A small toothed belt in a gripper is kept tight by a roller on a swinging arm. Seen from outside, with y to the right of the motor shaft's plane, z up from the gripper's underside and x out from the mounting plate, the arm turns on a 5 mm shoulder screw, 10 mm long, at (26, 36). The roller's two 625 bearings centre at (19, 56) and start at x = 8; the roller, 20 mm across, starts at x = 7.2, and an M5 screw holds the inner rings. A 6 mm spring pushes with 20 N toward +y along z = 13.5, x = 5, and ends at y = 25. An M4 backstop screw acts along z = 21.5 against a fixed face at y = 20. The belt loads the roller with about 24 N, or 45 N in reverse, on a lever of 19 mm about the pivot. Each of 200 grippers a year has one.

The loads are small, but pivot, roller and spring must lie in set places, so I mill the arm from 6061 plate in two thicknesses.

Hub and tail are 9.8 mm thick, which leaves 0.2 mm of play on the shoulder screw and a long 5 mm bearing that keeps the roller square to the belt. Above the hub the arm thins to 5.8 mm, so the roller runs 1.3 mm clear of it. An 8 mm boss rises from there to the bearings and touches only their inner rings. The M5 thread runs right through.

The tail, 8 mm wide, hangs down to z = 8. Its spring pocket is 6.5 mm across and 3 mm deep, on a lever of 22.5 mm, against the belt's 19 mm. Above the pocket an M4 thread crosses the tail for the backstop. That screw takes the extra push in reverse, about (45 × 19 - 20 × 22.5) / 14.5 = 28 N.

The part in build123d (millimetres):

```python
"""Tensioner arm.

x and y here are the brief's y and z. z = 0 is the arm's back, 0.1 off the mounting plate, and z grows outward.
PLATE_X, ARM_X and BELT_X count from the gripper's middle.
"""

from build123d import *

WIDTH = 82
HOUSING_L = 150
DECK_Z = 80
LEAD_IN = 0.4
PLATE_T = 8
PLATE_X = HOUSING_L / 2 + PLATE_T
BELT_X = 96
ROLLER_AT = (19, 56)
IDLER_W = 5
PIVOT_AT = (26, 36)
PIVOT_D = 5
PIVOT_L = 10
ARM_T = 5.8
ARM_HUB_T = 9.8
ARM_R = 5.5
ARM_BOSS_D = 8
ARM_X = PLATE_X + (PIVOT_L - ARM_HUB_T) / 2
TAIL_Y = (22, 30)
SEAT_Z = (8, 25.5)
SPRING_Z = 13.5
SPRING_POCKET_D = 6.5
TAIL_POCKET = 3
BACKSTOP_Z = 21.5
REAM_STOCK = 0.2
REAM_OVER = 0.6
UP = (0, 0, 1)
LEFT = (-1, 0, 0)
RISE, SINK = (Align.CENTER, Align.CENTER, Align.MIN), (Align.CENTER, Align.CENTER, Align.MAX)


def facing(way, points):
    """Places on a face that looks along way."""
    return [Location(Plane(p, z_dir=way)) for p in points]


def level(z, points, way=UP):
    return facing(way, [(x, y, z) for x, y in points])


def block(xs, ys, zs, mode=Mode.ADD):
    with Locations((sum(xs) / 2, sum(ys) / 2, sum(zs) / 2)):
        Box(abs(xs[1] - xs[0]), abs(ys[1] - ys[0]), abs(zs[1] - zs[0]), mode=mode)


def drilled(d, depth):
    Cylinder(d / 2, depth, align=SINK, mode=Mode.SUBTRACT)


def mouth(d, size=LEAD_IN):
    Cone(d / 2, d / 2 + size, size, align=SINK, mode=Mode.SUBTRACT)


def reamed(d, depth, blind=True):
    drilled(d, depth)
    if blind:
        drilled(round(d, 1) - REAM_STOCK, depth + REAM_OVER)
    mouth(d)


ARM_BOSS_H = BELT_X - IDLER_W - ARM_X

with BuildPart() as arm:
    with BuildSketch() as plan:
        SlotCenterPoint((Vector(PIVOT_AT) + Vector(ROLLER_AT)) / 2, ROLLER_AT, 2 * ARM_R)
        with Locations((TAIL_Y[0], SEAT_Z[0])):
            Rectangle(TAIL_Y[1] - TAIL_Y[0], PIVOT_AT[1] - SEAT_Z[0], align=Align.MIN)
        fillet([v for v in plan.vertices() if PIVOT_AT[1] - ARM_R < v.Y < PIVOT_AT[1] - ARM_R / 2], ARM_R)
    extrude(amount=ARM_HUB_T)
    block((0, WIDTH), (PIVOT_AT[1] + ARM_R, DECK_Z), (ARM_T, ARM_HUB_T), Mode.SUBTRACT)  # room for the roller
    with Locations(ROLLER_AT):  # bears on the inner ring only
        Cylinder(ARM_BOSS_D / 2, ARM_BOSS_H, align=RISE)
    with Locations(*level(ARM_BOSS_H, [ROLLER_AT])):
        drilled(5, ARM_BOSS_H)  # M5
    with Locations(*level(ARM_HUB_T, [PIVOT_AT])):
        reamed(PIVOT_D, ARM_HUB_T, blind=False)
    with Locations(*facing(LEFT, [(TAIL_Y[0], SPRING_Z, ARM_HUB_T / 2)])):
        drilled(SPRING_POCKET_D, TAIL_POCKET)
    with Locations(*facing(LEFT, [(TAIL_Y[0], BACKSTOP_Z, ARM_HUB_T / 2)])):
        drilled(4, TAIL_Y[1] - TAIL_Y[0])  # M4

result = arm.part
```
